- Closes the top of an exhausted gas cabinet and carries its exhaust collar. Datum: middle of the front edge, x to the right, y to the back.
- Walls: inner faces at x = ±297 and y = 347, with 3 mm inside corner radii. Their front flanges, 3 thick, end at x = ±270.
- The door's seal presses on the front, 13 to 21 mm below the top.
- Exhaust collar, 101.6 outside and 97.6 inside, stands at (0, 196).
- Five gas tubes pass at (-212, 308), (-166, 308), (±112, 283) and (0, 283). Their grommets need 16 mm holes in 1 to 4 mm sheet.
- A capped spare entry of 16 mm at (-200, 160), and an M14 air union at (-275, 255).
- M4 screws at (205, 64), (285, 64) and (-65, 264).
- Suction 250 Pa; collar and duct about 2 kg. A gas fire inside is possible.
- 200 a year.

This is a flat plate with many holes and one sealing edge, so it is laser-cut from 3 mm steel and folded once. Steel is chosen because the cabinet may have to hold a fire, and 3 mm also suits the grommets.

The plate is 593 mm wide and goes between the walls, to which it is welded. Its front edge folds down 30 mm to lie level with the walls' flanges. That gives the seal a flat face, clear of the bend, from one side to the other. The fold stops 0.5 mm short of each side flange. Slots 3 mm wide at its ends let the bend form without tearing, and the corner welds fill them.

The walls stand 594 mm apart, and the room between the side flanges and the back wall is 344 mm deep. A folded shell can easily come out half a millimetre tight, and then a plate that just fills this room won't drop in. The plate therefore has 0.5 mm of play at each side, at the back and behind the side flanges, where it measures 593 x 343 mm. The welds bridge these gaps and those at the fold's ends.

The exhaust hole is 97.6 mm, equal to the collar's bore. The collar's wall therefore stands on solid sheet for welding, and the air meets no step. The union gets 14.5 mm and the M4 screws 4.5 mm. Suction pulls on the plate with only about 51 N.

CAD program (CadQuery, mm):

```python
"""Roof."""

import cadquery as cq

WIDE = 600
DEEP = 350
T = 3
RETURN = 30  # flange round the opening
PLAY = 0.5  # at each edge, for a shell that is folded a little tight; the welds bridge it
PLUG_HOLE, PLUG_AT = 16, (-200, 160)
GROMMET_HOLE = 16
BULKHEAD, BULKHEAD_AT = 14, (-275, 255)  # takes the pilot air of the emergency valve
CLEAR = {4: 4.5, 5: 5.5, 6: 6.6, 8: 9}
COLLAR_Y = 196
COLLAR_D = 101.6
COLLAR_WALL = 2
EXHAUST = COLLAR_D - 2 * COLLAR_WALL
BRACKET_X = 245
BRACKET_Y = 40
BRACKET_SCREWS = [(-40, 24), (40, 24)]
HOSE_Y = 264
TIE_POST_X = -65
AXIS = 11
POST_L = 10
PANEL_T = 8
RISER, LOW_RISER = (35, 34), (10, 27)  # height, and how far its two front screws lie from the line
PANEL_Y = DEEP - T - POST_L - PANEL_T
REAR, FRONT = PANEL_Y - LOW_RISER[0] - AXIS, PANEL_Y - RISER[0] - AXIS
STICKS = (-112, 112)
LOOP_X = 212
VENT_X = -166
INLET_X = -LOOP_X
LINES = [(INLET_X, REAR), (0, FRONT), *[(x, FRONT) for x in STICKS], (VENT_X, REAR)]  # through the roof: gas, nitrogen, two outlets, vent


def folded(flange):
    """Bent sheet seen along its bends."""
    return (
        cq.Workplane("YZ")
        .moveTo(4 * T, 0)
        .lineTo(2 * T, 0)
        .tangentArcPoint((0, -2 * T), relative=False)
        .lineTo(0, -flange)
        .lineTo(T, -flange)
        .lineTo(T, -2 * T)
        .tangentArcPoint((2 * T, -T), relative=False)
        .lineTo(4 * T, -T)
        .close()
    )


def end_plate(plate, flange):
    """A plate under z = 0, its edge on y = 0 folded down between the flanges of the walls round it."""
    half = WIDE / 2 - flange - PLAY
    edge = cq.Workplane("XY").rect(2 * (half + T), 4 * T).extrude(-T)
    reliefs = (  # bend reliefs; the corner welds fill them
        cq.Workplane("XY")
        .pushPoints([(-half - T / 2, 0), (half + T / 2, 0)])
        .slot2D(6 * T, T, 90)
        .extrude(-T)
    )
    return plate.cut(edge).cut(reliefs).union(folded(flange).extrude(half, both=True))


def shell_plate():
    plate = (
        cq.Workplane("XY")
        .center(0, DEEP / 2)
        .rect(WIDE - 2 * (T + PLAY), DEEP - 2 * (T + PLAY))
        .extrude(-T)
        .edges("|Z")
        .fillet(T)
    )
    return end_plate(plate, RETURN)


ROOF_BOLTS = [(BRACKET_X + x, BRACKET_Y + y) for x, y in BRACKET_SCREWS]

roof = shell_plate()
for d, places in ((EXHAUST, [(0, COLLAR_Y)]), (GROMMET_HOLE, LINES), (PLUG_HOLE, [PLUG_AT]), (BULKHEAD + 0.5, [BULKHEAD_AT]),
                  (CLEAR[4], [*ROOF_BOLTS, (TIE_POST_X, HOSE_Y)])):
    roof = roof.copyWorkplane(cq.Workplane("XY")).pushPoints(places).hole(d)

result = roof
```
